To tension its belt, a shredder's motor is pushed along two rails by an M16 screw at each, and this part holds one screw. It stands on the deck against the end of a rail that is 80 mm wide and 145 high; the motor's foot, 28 thick, slides on top of the rail and comes within 5 of that end. The belt may pull with twice its driving force of 2.9 kN, and as the pulley overhangs the nearer rail by 231, with the rails 311 apart, that rail's screw takes 5.8 x 542 / 311 = 10 kN. Make 160 a year, for a dusty, wet place under a roof.

The screw should push on the middle of the foot's edge, so its axis lies 145 + 14 = 159 mm above the deck. The lug is a flat plate of S235, 20 thick, which gives the M16 thread 20 mm to hold in. It is plasma-cut, then drilled and tapped.

It is as wide as the rail, 80, and is welded to the rail's end as well as to the deck. That matters. Held by the deck alone, it would bend over a lever of 159: 10,000 x 159 / (80 x 20² / 6) = 298 MPa, more than S235 bears. Held up to the top of the rail, the lever is only 14 and the stress 26 MPa.

Above the rail the plate narrows to 40 at its top, 185 above the deck, which leaves 18 of steel over the thread. Its face toward the motor is plain, so the foot keeps its last 5 mm. The thread is masked when the platform is painted.

The part in CadQuery (millimetres):

```python
"""Jack lug, drawn lying down: y is the height above the deck, and the face on z = 0 goes against the rail's end."""

import cadquery as cq

TUBE = 100
BRACE = 80  # width of the rail
MOTOR_FOOT_T = 28
SLIDE_T = 45
LUG_T = 20
RAIL_H = TUBE + SLIDE_T

top = RAIL_H + 40

result = (
    cq.Workplane("XY")
    .polyline([(-BRACE / 2, 0), (BRACE / 2, 0), (BRACE / 2, RAIL_H), (20, top), (-20, top), (-BRACE / 2, RAIL_H)])
    .close()
    .extrude(LUG_T)
    .cut(
        cq.Workplane("XY")
        .center(0, RAIL_H + MOTOR_FOOT_T / 2)
        .circle(16 / 2)  # M16
        .extrude(LUG_T)
    )
)
```
